A small indoor robot needs a box under its deck for light boards and sockets. Datum: middle of the underside, x forward, z up. The deck, 200 mm across, has its underside at z 88 and takes M3 screws at x ±100, y ±35, z 89. Removable panels close the sides at y ±100. On each diagonal a foot 50 wide passes, from radius 103 outward, with its leads. One board needs M3 threads at x ±58, y 4 and −62. A controller needs M2.5 threads at (−36.8, 17.5), (45.7, 17.5), (−35.6, 65.8) and (39.4, 65.8); solder tails 1.6 long flank the last two. A sensor bracket 46 wide leaves the front below z 33, held by M3 screws at y ±14, z 40.7. The rear takes a 19.2 × 13 snap-in switch, a 12 × 11 USB socket with M3 screws 29 apart and a 12 mm round socket with two flats 11.2 mm apart. Ten a year.

The loads are light and the openings many, so floor, front wall and rear wall are one PLA print, made open side up. The sides stay open for hands; a kerb 7 mm high along each takes a hooked panel.

The walls are 4 mm thick, sunk to 2 mm inside a rim, which also suits the switch's catches. Ledges 3 mm deep set the deck's height, with 45 degree undersides that print without support. The floor is 3 mm, with fields sunk to 1.5 mm. Its corners are notched 57 mm wide, which leaves 3 mm beside each foot and 12 mm behind it for leads. Slots inboard of each notch take a cable tie.

Boards stand on posts 6 mm high with inserts. Two controller posts narrow to 5.8 mm at the top, to clear the solder tails. The front window is 50 × 30 mm, with a 3 mm pad above it that gives the bracket's inserts depth. A flat underside would jut 3 mm inward over nothing and need support, so the pad's slopes at 45 degrees from the window's top edge, which leaves 2.7 mm under the insert holes. Two 5 mm holes in the rear wall let a driver reach those screws.

CAD program (build123d, mm):

```python
"""Body box. Floor, front wall and rear wall; the corners stay open, and two panels close the sides. Origin in the middle of its underside."""

from build123d import *

BODY_AF = 200
CORNER_CUT = 40
LEG_ANGLES = (45, 135, 225, 315)
HALF = BODY_AF / 2
PRINT_GAP = 0.3  # a side, where a print slides
PILOT_GAP = 0.15  # a side, on pilots in prints
CLEAR = {2: 2.4, 2.5: 2.9, 3: 3.4, 4: 4.5, 5: 5.5}  # ISO 273 medium
INSERT_WALL = 0.5
INSERT_DEPTH = 5.5
PLATE_T = 5
DECK_Z = 157
WALL_T = 4
WALL_W = BODY_AF - 2 * CORNER_CUT
BOX_H = 93
PANEL_ANGLES = (90, 270)
WALL_SKIN, WALL_RIM, WALL_FIELD_Z = 2, 4, (8, 82)  # each wall is sunk from inside; the skin suits the switch's catches
FLOOR_T = 3
BOX_Z = DECK_Z - BOX_H
FLOOR_RECESS, FLOOR_FIELDS = 1.5, ((0, -29, 104, 56), (0, 42, 48, 58), (82, 0, 24, 70), (-82, 0, 24, 70), (0, 82, 80, 14), (0, -80, 80, 18))  # x, y, length, width
KERB_L = 100
KERB_W = 5
KERB_H = 10
FLOOR_NOTCH = 16  # lets each foot and its leads pass
FLOOR_TIP_R = 1  # the floor's four points behind the side panels
LEDGE_W, LEDGE_D = 44, 3  # the deck rests on it
WALL_SCREW_SPAN = 70
WALL_SCREW_DROP = 4
WINDOW_W, WINDOW_H = 50, 30
SENSOR_PAD_W, SENSOR_PAD_H, SENSOR_PAD_T = 40, 14, 3
SWITCH_W, SWITCH_H, SWITCH_Z = 19.2, 13, 56  # rocker switch cut-out in the rear wall
PORT_Y, PORT_Z = 34, 70  # USB and joystick sockets in the rear wall
USB_NOSE = (12, 11)
USB_HOLES = 29
STICK_D = 12
STICK_FLAT = 11.2
POST_D, POST_H = 8, 6
POST_SEAT_W, POST_STEP = 5.8, 2  # between and under the solder tails of the Arduino Mega's headers
DRIVER_HOLE_D = 5
TIE_SLOT, TIE_R, TIE_SPAN = (4, 2), 64, 52
STEP_SCREW_SPAN, STEP_SCREW_Z = 28, 8
STEP_Z = BOX_Z + FLOOR_T + WINDOW_H - PRINT_GAP
MEGA_AT = (-50.8, 15)
MEGA_HOLES = ((14, 2.5), (15.2, 50.8), (90.2, 50.8), (96.5, 2.5))
BOARD_AT = (0, -29)
BOARD_HOLE_SPAN = (116, 66)
QUADRANTS = ((1, 1), (-1, 1), (-1, -1), (1, -1))


def slab(x0, x1, y0, y1, z0, z1, mode=Mode.ADD):
    """A block between two corners, in the part that is being built."""
    with Locations((x0, y0, z0)):
        Box(x1 - x0, y1 - y0, z1 - z0, align=Align.MIN, mode=mode)


def boss(d, z0, z1, mode=Mode.ADD):
    """A round boss or bore along z, at each of the current locations."""
    with Locations((0, 0, (z0 + z1) / 2)):
        Cylinder(d / 2, abs(z1 - z0), mode=mode)


def insert_hole(d, depth=INSERT_DEPTH):
    Hole(d / 2 + INSERT_WALL, depth)


def facing(origin, way, x_dir=None):
    """A place whose z points along way: a screw's head, a nut or a hole's mouth looks that way."""
    return Location(Plane(origin=origin, x_dir=x_dir, z_dir=way))


def wall_field():
    """The sunk field inside the wall at +x, with a sloping top."""
    (z0, z1), depth = WALL_FIELD_Z, WALL_T - WALL_SKIN
    with BuildPart() as field:
        with BuildSketch(Plane.XZ):
            Polygon((HALF, z0), (HALF + depth, z0), (HALF + depth, z1 - depth), (HALF, z1), align=None)
        extrude(amount=WALL_W / 2 - WALL_RIM, both=True)
    return field.part


def grid(x, y, span):
    return [(x + sx * span[0] / 2, y + sy * span[1] / 2) for sx, sy in QUADRANTS]


BOARD_POSTS = grid(*BOARD_AT, BOARD_HOLE_SPAN)
MEGA_POSTS = [(MEGA_AT[0] + x, MEGA_AT[1] + y) for x, y in MEGA_HOLES]
WALL_SCREWS = [Rot(0, 0, a) * Pos(0, s * WALL_SCREW_SPAN / 2) for a in (0, 90, 180, 270) for s in (1, -1)]
OUT = (1, 0, 0)
IN = (-1, 0, 0)
LEFT = (0, 1, 0)
USB_PORT, STICK_PORT = [facing((-HALF - WALL_T, y, PORT_Z), IN, LEFT) for y in (PORT_Y, -PORT_Y)]
USB_SCREWS = [Pos(s * USB_HOLES / 2, 0) for s in (1, -1)]

side = WALL_W / 2
quarter = [(HALF, -side), (HALF, side), (HALF - FLOOR_NOTCH, side - FLOOR_NOTCH), (side - FLOOR_NOTCH, HALF - FLOOR_NOTCH)]
ledge_z = BOX_H - PLATE_T
window_z = FLOOR_T + WINDOW_H
with BuildPart() as box:
    with BuildSketch() as floor:
        Polygon(*[(Rot(0, 0, a) * Pos(p)).position for a in (0, 90, 180, 270) for p in quarter], align=None)
        fillet(floor.vertices().group_by(lambda v: abs(v.Y))[-1], FLOOR_TIP_R)
    extrude(amount=FLOOR_T)
    for x, y, length, width in FLOOR_FIELDS:
        with Locations((x, y, FLOOR_T)):
            Box(length, width, 2 * FLOOR_RECESS, mode=Mode.SUBTRACT)
    with PolarLocations(0, 2):
        slab(HALF, HALF + WALL_T, -side, side, 0, BOX_H)
        add(wall_field(), mode=Mode.SUBTRACT)
    # A kerb with a sloping back along each open side
    for a in PANEL_ANGLES:
        with BuildSketch(Plane.XZ.rotated((0, 0, a))):
            Polygon((HALF, FLOOR_T), (HALF, KERB_H), (HALF - 1, KERB_H), (HALF - KERB_W, KERB_H + 1 - KERB_W), (HALF - KERB_W, FLOOR_T), align=None)
        extrude(amount=KERB_L / 2, both=True)
    # A ledge on each wall carries the deck
    for a in (0, 180):
        with BuildSketch(Plane.XZ.rotated((0, 0, a))):
            Polygon((HALF, ledge_z), (HALF - LEDGE_D, ledge_z), (HALF - LEDGE_D, ledge_z - 1), (HALF, ledge_z - 1 - LEDGE_D), align=None)
        extrude(amount=LEDGE_W / 2, both=True)
    with Locations(*[p * facing((HALF + WALL_T, 0, BOX_H - WALL_SCREW_DROP), OUT) for p in WALL_SCREWS[0:2] + WALL_SCREWS[4:6]]):
        Hole(CLEAR[3] / 2, WALL_T)
    # Front window, and the pad above it for the step sensor's bracket, with a sloping underside that prints without support
    slab(HALF, HALF + WALL_T, -WINDOW_W / 2 - WALL_RIM, WINDOW_W / 2 + WALL_RIM, 0, window_z + SENSOR_PAD_H)
    slab(HALF, HALF + WALL_T, -WINDOW_W / 2, WINDOW_W / 2, FLOOR_T, window_z, Mode.SUBTRACT)
    with BuildSketch(Plane.XZ):
        Polygon((HALF, window_z + SENSOR_PAD_H), (HALF - SENSOR_PAD_T, window_z + SENSOR_PAD_H), (HALF - SENSOR_PAD_T, window_z + SENSOR_PAD_T), (HALF, window_z), align=None)
    extrude(amount=SENSOR_PAD_W / 2, both=True)
    with Locations(*[facing((HALF - SENSOR_PAD_T, s * STEP_SCREW_SPAN / 2, STEP_Z - BOX_Z + STEP_SCREW_Z), IN) for s in (1, -1)]):
        insert_hole(3)
    # Rear wall: two holes through which a driver reaches the bracket's screws, the main switch, and the USB and joystick sockets
    with Locations(*[facing((-HALF - WALL_T, s * STEP_SCREW_SPAN / 2, STEP_Z - BOX_Z + STEP_SCREW_Z), IN) for s in (1, -1)]):
        Hole(DRIVER_HOLE_D / 2, WALL_T)
    slab(-HALF - WALL_T, -HALF, -SWITCH_W / 2, SWITCH_W / 2, SWITCH_Z - SWITCH_H / 2, SWITCH_Z + SWITCH_H / 2, Mode.SUBTRACT)
    with BuildSketch(USB_PORT):
        Rectangle(USB_NOSE[0] + 2 * PRINT_GAP, USB_NOSE[1] + 2 * PRINT_GAP)
        with Locations(*USB_SCREWS):
            Circle(CLEAR[3] / 2)
    with BuildSketch(STICK_PORT):
        Circle(STICK_D / 2 + PILOT_GAP)
        Rectangle(2 * STICK_D, STICK_FLAT + 2 * PILOT_GAP, mode=Mode.INTERSECT)
    extrude(amount=-WALL_T, mode=Mode.SUBTRACT)
    # Slots for a tie round each foot's leads
    with PolarLocations(TIE_R, len(LEG_ANGLES), LEG_ANGLES[0]):
        with GridLocations(0, TIE_SPAN, 1, 2):
            Box(*TIE_SLOT, 2 * FLOOR_T, mode=Mode.SUBTRACT)
    # Posts for the driver board and the controller
    for posts, thread in ((BOARD_POSTS, 3), (MEGA_POSTS, 2.5)):
        with Locations(*posts):
            boss(POST_D, FLOOR_T, FLOOR_T + POST_H)
            with Locations((0, 0, FLOOR_T + POST_H)):
                insert_hole(thread)
    # The two posts in line with the controller's headers step down under their solder tails
    with Locations(*[(x, y, FLOOR_T + POST_H) for x, y in MEGA_POSTS[1:3]]):
        with GridLocations(POST_SEAT_W + POST_D, 0, 2, 1):
            Box(POST_D, POST_D, 2 * POST_STEP, mode=Mode.SUBTRACT)

result = box.part
```
